The back of a desk robot's head closes a shell with 2 mm walls, a 60x40 mm outline and R12 corners; it must open only with a tool and take a 750 mm fall. From the head's middle (x right, y rear, z up, mm), the shell ends at y=8.7, the back may reach y=18, and two 2.2x10 screws with 4.2 heads, at (-16.5,11.5) and (16.5,-11.5), run through a 1.6 thick board, rear face at y=-0.88, into bosses. A soft cell, 6 thick with its underside at z=-16.4 on a shelf that runs along the shell's floor to y=8.4, reaches back to y=12.6 between x=-16.2 and 10.8 and needs 0.8 to swell and 2 mm foam behind it, while on the right, beyond x=21.7 and within z=±13.6, guides fill the shell to its edge and hold a slide that reaches y=12.3. We need 150 a year.

Screws make this a closure that needs a tool, so the cover is built round two tubes. They are 7.2 mm across with a 4.8 mm bore for the screw head, and land on the board as the seam shuts. A 2 mm foot under each head leaves 10 - 2 - 1.6 = 6.4 mm of screw in the boss.

It is printed in PETG with its outer face down, which puts lip and tubes upright. The back's R9 edge overhangs by more than 45 degrees in its lowest 2.6 mm, and is printed on supports there. The lip is 1.3 mm thick and 3 mm long, with 0.25 mm clearance and a 0.6 mm lead-in. It is left out beside the guides and under the pouch, where there is no room for it.

The back is 2.5 mm thick and flat inside, to carry the tubes and the foam. It stands 1.4 mm behind the cell, so 2 mm pads are squeezed by 0.6 mm. A 2 mm ledge reaches over the pouch, 0.8 mm above it, and keeps a falling cell down without pressing on a swollen one.

The model, in CadQuery:

```python
"""Rear cover."""

import cadquery as cq

HEAD_W, HEAD_H, HEAD_D = 60, 40, 31
CORNER_R, FRONT_R, REAR_R = 12, 7, 9
FACE_Y = -14.5
BACK_Y = FACE_Y + HEAD_D
SEAM_Y, SEAM_BREAK = 8.7, 0.2
WALL = 2
FIT = 0.25  # a side, where pieces push into a print
ROOM = 0.3  # a side, round boards and glass
INNER_Z = HEAD_H / 2 - WALL
PORT_Y = 0.7
LIP_T, LIP_L, LIP_ROOT, LIP_LEAD = 1.3, 3, 3.7, 0.6
TUBE_D, TUBE_BORE, TUBE_FOOT, TUBE_FOOT_D = 7.2, 4.8, 2, 5.2
USB_H = 3.16
MAIN_TOP_Y = PORT_Y - USB_H / 2
SCREW_HOLE = 2.7
SCREW_X = 16.5
SCREW_Z = 11.5
COVER_SCREWS = [(-SCREW_X, SCREW_Z), (SCREW_X, -SCREW_Z)]
SWITCH_H = 3.5
SWITCH_T = 1.2
SWITCH_TOP_X = HEAD_W / 2 - SWITCH_H
SWITCH_BACK_X = SWITCH_TOP_X - SWITCH_T
KEEPER_T = 1.8
KEEPER_HALF = 11.5
KEEPER_X = SWITCH_BACK_X - KEEPER_T
POST_WALL = 1.8
POST_X = KEEPER_X - POST_WALL
POST_Z = KEEPER_HALF + ROOM + POST_WALL
CELL_L = 27
CELL_W = 20
CELL_T = 6
CELL_X, CELL_Y = -2.7, 2.6
CELL_ROOM, CELL_SWELL = 0.5, 0.8
SHELF_H = 1.6
CELL_Z = SHELF_H - INNER_Z
POUCH_LEFT, POCKET_RIGHT = CELL_X - CELL_L / 2 - CELL_ROOM, CELL_X + CELL_L / 2 + CELL_ROOM
POCKET_TOP = CELL_Z + CELL_T + CELL_SWELL
LEDGE_T, POCKET_R, POCKET_LEAD = 2, 2.5, 0.6
FOAM_GAP = 1.4
POCKET_REAR = CELL_Y + CELL_W / 2 + FOAM_GAP
LONGEST = cq.selectors.LengthNthSelector(-1)


def block(x0, x1, y0, y1, z0, z1):
    return cq.Workplane("XY", origin=(x0, y0, z0)).box(x1 - x0, y1 - y0, z1 - z0, centered=False)


def head_outline(inset, y0, y1):
    """The head's outline, made smaller all round by inset, as a straight block from y0 to y1."""
    x, z = HEAD_W / 2 - inset, HEAD_H / 2 - inset
    return block(-x, x, y0, y1, -z, z).edges("|Y").fillet(CORNER_R - inset)


def head_form(inset):
    """The head as one solid, made smaller all round by inset."""
    return (
        head_outline(inset, FACE_Y + inset, BACK_Y - inset)
        .faces("<Y").edges().fillet(FRONT_R - inset)
        .faces(">Y").edges().fillet(REAR_R - inset)
    )


def cover_lip():
    """A lip on a thickened rim. Both are left out beside the guides and under the pouch; at each end of the cell's shelf they carry the shell's floor when the robot falls on its feet."""
    return (
        head_outline(WALL - SEAM_BREAK, SEAM_Y, SEAM_Y + LIP_ROOT)
        .union(head_outline(WALL + FIT, SEAM_Y - LIP_L, SEAM_Y))
        .cut(head_outline(WALL + FIT + LIP_T, SEAM_Y - LIP_L, SEAM_Y + LIP_ROOT))
        .faces("<Y").wires(LONGEST).edges().chamfer(LIP_LEAD)
        .cut(block(POST_X - 1, HEAD_W, 0, BACK_Y, -POST_Z - 1, POST_Z + 1))
        .cut(block(POUCH_LEFT - 1, POCKET_RIGHT + 1, 0, BACK_Y, -HEAD_H, POCKET_TOP))
    )


cover = (
    head_form(0)
    .cut(head_form(WALL))
    .intersect(block(-HEAD_W, HEAD_W, SEAM_Y, HEAD_D, -HEAD_H, HEAD_H))
    .faces("<Y").wires(LONGEST).edges().chamfer(SEAM_BREAK)
    .union(cover_lip())
)

# The back is thicker, and flat inside: it carries the tubes and the cell's foam pads. A ledge reaches over the pouch
back = block(-HEAD_W, HEAD_W, POCKET_REAR, BACK_Y, -HEAD_H, HEAD_H).intersect(head_form(WALL / 2))
ledge = block(POUCH_LEFT, POCKET_RIGHT, SEAM_Y, POCKET_REAR, POCKET_TOP, POCKET_TOP + LEDGE_T)
pocket = (
    cq.Workplane("YZ", origin=(POUCH_LEFT, 0, 0))
    .polyline([
        (SEAM_Y, CELL_Z - ROOM),
        (POCKET_REAR, CELL_Z - ROOM),
        (POCKET_REAR, POCKET_TOP),
        (SEAM_Y + POCKET_LEAD, POCKET_TOP),
        (SEAM_Y, POCKET_TOP + POCKET_LEAD),
    ])
    .close()
    .extrude(POCKET_RIGHT - POUCH_LEFT)
    .edges(">Y and <Z").fillet(POCKET_R)
)
cover = cover.union(back).union(ledge).cut(pocket)

# Screw tubes, open at the back; their feet land on the main board as the seam shuts
screws = cq.Workplane("XZ", origin=(0, MAIN_TOP_Y + TUBE_FOOT, 0)).pushPoints(COVER_SCREWS)
foot = cq.Solid.makeCone(TUBE_D / 2, TUBE_FOOT_D / 2, TUBE_FOOT)
tubes = screws.circle(TUBE_D / 2).extrude(-HEAD_D).intersect(head_form(WALL / 2))
cover = (
    cover.union(tubes)
    .union(screws.eachpoint(lambda loc: foot.moved(loc), True))
    .cut(screws.circle(SCREW_HOLE / 2).extrude(TUBE_FOOT))
    .cut(screws.circle(TUBE_BORE / 2).extrude(-HEAD_D))
)

result = cover
```
